This is the housing over a slope mower's cutter, 500 a year, which hangs from four plates at its sides with their inner faces 531 mm apart, and which carries a 15.5 kg engine and a 4.4 kg generator through wet grass and flying stones. From the crankshaft's axis at the housing's top face, the engine has a 69 mm spigot and four M8 bolts on a 203 mm circle, at 45° to the machine's length, and the blades sweep 500 mm with their underside 102 below. The generator has a 25 mm shaft shoulder and M8 bolts at ±30 lengthwise and ±63 across, and must slide between 170 and 203 behind the axis; a hot 22 mm exhaust pipe passes 160 ahead and 212 to the right, stone flaps hang on an 8 mm rod 366 ahead and 19 below, and a separate curved wall closes the rear. A 4 mm steel disc of 240 mm, between the engine and the housing, and two cross ribs 26 high, 130 ahead and 260 behind, are welded on top to stiffen it.

Smaller units are held by M6 bolts. The belt guard hangs underneath from four press-in nuts, 90 ahead and 170 behind, 102 to each side. On top, the starter solenoid has bolts 64 and 116 behind, 205 to the left, and the ignition relay the same to the right; the brake solenoid's are 67 and 127 behind, 165 to the right, and two cable clips have one each, 190 behind and 148 to each side.

A pressed bowl would need a large die. This is one 2.5 mm sheet of S235, laser-cut and folded to a channel 531 wide outside, with inner bends of one thickness.

The sides come down 107 mm, 5 below the blades, and stand 13 from the cutting circle. The channel stays open at the rear for the curved wall. In front, a 29 mm lip is folded down at 50° ahead of the flap rod, which stiffens the edge and shields the rod. The rod passes through 9 mm holes in the sides.

The engine gets a 70 mm hole and four of 9 mm. The generator's bolts run in slots 42 × 9, and its shoulder in one 63 × 30, so it can travel the full 33 mm. The exhaust hole is 36 mm, which keeps the hot pipe about 6 mm from the painted sheet. Four holes of 8.7 mm take the guard's press-in nuts, and eight of 6.6 mm the bolts of the solenoids, relay and clips.

CAD program (OpenSCAD, mm):

```openscad
// Deck shell. x forward, y left, z up; the origin lies in the top face, 20 behind the crankshaft's axis.

$fn = 96;
eps = 0.1;

SIDES = [-1, 1];

PLATE = 4;
BAR = 6;
CLEAR_6 = 6.6;
CLEAR_8 = 9;
CLINCH_6 = 8.7;
SPAN_PLAY = 2;  // at each side, between weldments that span the machine: ISO 13920 class A
FRAME_Y = 300;
RAIL_W = 34;
BUSH_FLANGE = 1;
BOSS_L = RAIL_W + 1;
CRANK_Y = FRAME_Y - RAIL_W / 2 - (BOSS_L / 2 + SPAN_PLAY + BUSH_FLANGE + BAR / 2);
DECK_Z = 227;
DECK_SILL = 120;
DECK_T = 2.5;
DECK_REAR = -250;
DECK_NOSE = 405;
DECK_HALF = CRANK_Y + BAR / 2 + BUSH_FLANGE + SPAN_PLAY;
DECK_CORNER_R = 10;
LIP_L = 29;
LIP_ANGLE = 50;
FLAP_ROD = [386, 208];
ENGINE_X = 20;
ENGINE_PCD = 203;
PILOT_HOLE = 70;
ENGINE_Z = DECK_Z + PLATE;
BELT_CENTRES = [170, 203];
GENERATOR_BOLT = [30, 63];
GENERATOR_SHOULDER = 25;
GUARD_BOLTS = [for (x = [-150, 110], s = SIDES) [x, s * 102]];
SOLENOID = [-70, 205];
RELAY = [-70, -205];
EAR_BOLT = 26;
BRAKE_SOLENOID = [-77, -165];
BRAKE_EAR_BOLT = 30;
OUTLET = [160, 85];
SILENCER_FACE = -160;
PIPE_R = 33;
PIPE_BEND = 105;
PIPE_LEGS = [33, 75];
PIPE_HOLE = 36;
LEAD_CLIP = [-170, 130];
LEAD_CLIP_BOLT = 18;

function polar(length, angle, start = [0, 0]) = start + length * [cos(angle), sin(angle)];
function heading(a, b) = atan2(b[1] - a[1], b[0] - a[0]);

ENGINE_BOLTS = [for (k = [0:3]) polar(ENGINE_PCD / 2, 45 + 90 * k)];
GENERATOR_BOLTS = [for (a = SIDES, b = SIDES) [a * GENERATOR_BOLT[0], b * GENERATOR_BOLT[1]]];
SOLENOID_BOLTS = [
    for (e = SIDES) SOLENOID + [e * EAR_BOLT, 0],
    for (e = SIDES) BRAKE_SOLENOID + [e * BRAKE_EAR_BOLT, 0]
];
RELAY_BOLTS = [for (e = SIDES) RELAY + [e * EAR_BOLT, 0]];
PIPE_KNEE = polar(PIPE_R, 90 + PIPE_BEND, [-PIPE_LEGS[0], -PIPE_R]);  // in (y, z) from the outlet
PIPE_WAY = 180 + PIPE_BEND;
PIPE_THROUGH = [
    ENGINE_X + OUTLET[0],
    round(SILENCER_FACE + PIPE_KNEE[0] + (DECK_Z - ENGINE_Z - OUTLET[1] - PIPE_KNEE[1]) / tan(PIPE_WAY))
];
CLIP_BOLTS = [for (s = SIDES) [LEAD_CLIP[0], s * (LEAD_CLIP[1] + LEAD_CLIP_BOLT)]];

nose = DECK_NOSE - 4;
root = DECK_HALF - 2 * DECK_T;


// One face of a bend to the left; depth is the distance from the line to the bend's axis.
function bend(corner, before, turn, depth, r, steps) =
    let (centre = polar(depth / cos(turn / 2), before + turn / 2 + 90, corner))
    [for (k = [0:steps]) polar(r, before - 90 + turn * k / steps, centre)];

// The section of a sheet t thick that lies to the left of the line and is bent to the left at its corners.
module folded(t, line) {
    last = len(line) - 1;
    ways = [for (i = [0:last - 1]) heading(line[i], line[i + 1])];
    turns = [for (i = [1:last - 1]) (ways[i] - ways[i - 1] + 540) % 360 - 180];
    near = [
        line[0],
        for (i = [1:last - 1])
            each bend(line[i], ways[i - 1], turns[i - 1], 2 * t, 2 * t, ceil($fn * turns[i - 1] / 360)),
        line[last]
    ];
    far = [
        polar(t, ways[0] + 90, line[0]),
        for (i = [1:last - 1])
            each bend(line[i], ways[i - 1], turns[i - 1], 2 * t, t, ceil($fn * turns[i - 1] / 360)),
        polar(t, ways[last - 1] + 90, line[last])
    ];
    polygon([each near, for (i = [len(far) - 1:-1:0]) far[i]]);
}

module holes(d, spots) {
    for (p = spots) translate(p) circle(d = d);
}

module slots(length, width, spots) {
    for (p = spots) translate(p)
        hull()
            for (s = SIDES) translate([s * (length - width) / 2, 0]) circle(d = width);
}

// Extrudes a sketch in (y, z).
module along_x(x0, x1) {
    translate([x0, 0, 0]) rotate([90, 0, 90]) linear_extrude(x1 - x0) children();
}

// Extrudes a sketch in (x, z).
module along_y(y0, y1) {
    translate([0, y1, 0]) rotate([90, 0, 0]) linear_extrude(y1 - y0) children();
}

module engine_holes() {
    circle(d = PILOT_HOLE);
    holes(CLEAR_8, ENGINE_BOLTS);
}

// The deck from the side, with its lower corners rounded.
module side_outline() {
    hull() {
        translate([DECK_REAR, -DECK_CORNER_R])
            square([nose - DECK_REAR, DECK_CORNER_R + eps]);
        for (x = [DECK_REAR + DECK_CORNER_R, nose - DECK_CORNER_R])
            translate([x, DECK_SILL - DECK_Z + DECK_CORNER_R]) circle(DECK_CORNER_R);
    }
}

module deck() {
    sill = DECK_SILL - DECK_Z - eps;
    intersection() {
        along_x(DECK_REAR - eps, nose + eps)
            folded(DECK_T, [[DECK_HALF, sill], [DECK_HALF, 0], [-DECK_HALF, 0], [-DECK_HALF, sill]]);
        along_y(-DECK_HALF - eps, DECK_HALF + eps) side_outline();
    }
}

module lip() {
    along_y(1 - root, root - 1)
        folded(DECK_T, [polar(LIP_L, -LIP_ANGLE, [DECK_NOSE + 2, 0]), [DECK_NOSE + 2, 0], [nose - 1, 0]]);
}

module deck_holes() {
    near = BELT_CENTRES[0];
    far = BELT_CENTRES[1];
    translate([ENGINE_X, 0]) engine_holes();
    translate([ENGINE_X - (near + far) / 2, 0]) {
        slots(CLEAR_8 + far - near, CLEAR_8, GENERATOR_BOLTS);
        slots(GENERATOR_SHOULDER + 5 + far - near, GENERATOR_SHOULDER + 5, [[0, 0]]);
    }
    holes(CLINCH_6, GUARD_BOLTS);
    holes(CLEAR_6, [each SOLENOID_BOLTS, each RELAY_BOLTS, each CLIP_BOLTS]);
    holes(PIPE_HOLE, [PIPE_THROUGH]);
}

difference() {
    union() {
        deck();
        lip();
    }
    along_y(-DECK_HALF - eps, DECK_HALF + eps)
        holes(CLEAR_8, [[FLAP_ROD[0], FLAP_ROD[1] - DECK_Z]]);
    translate([0, 0, -DECK_T - eps])
        linear_extrude(DECK_T + 2 * eps) deck_holes();
}
```
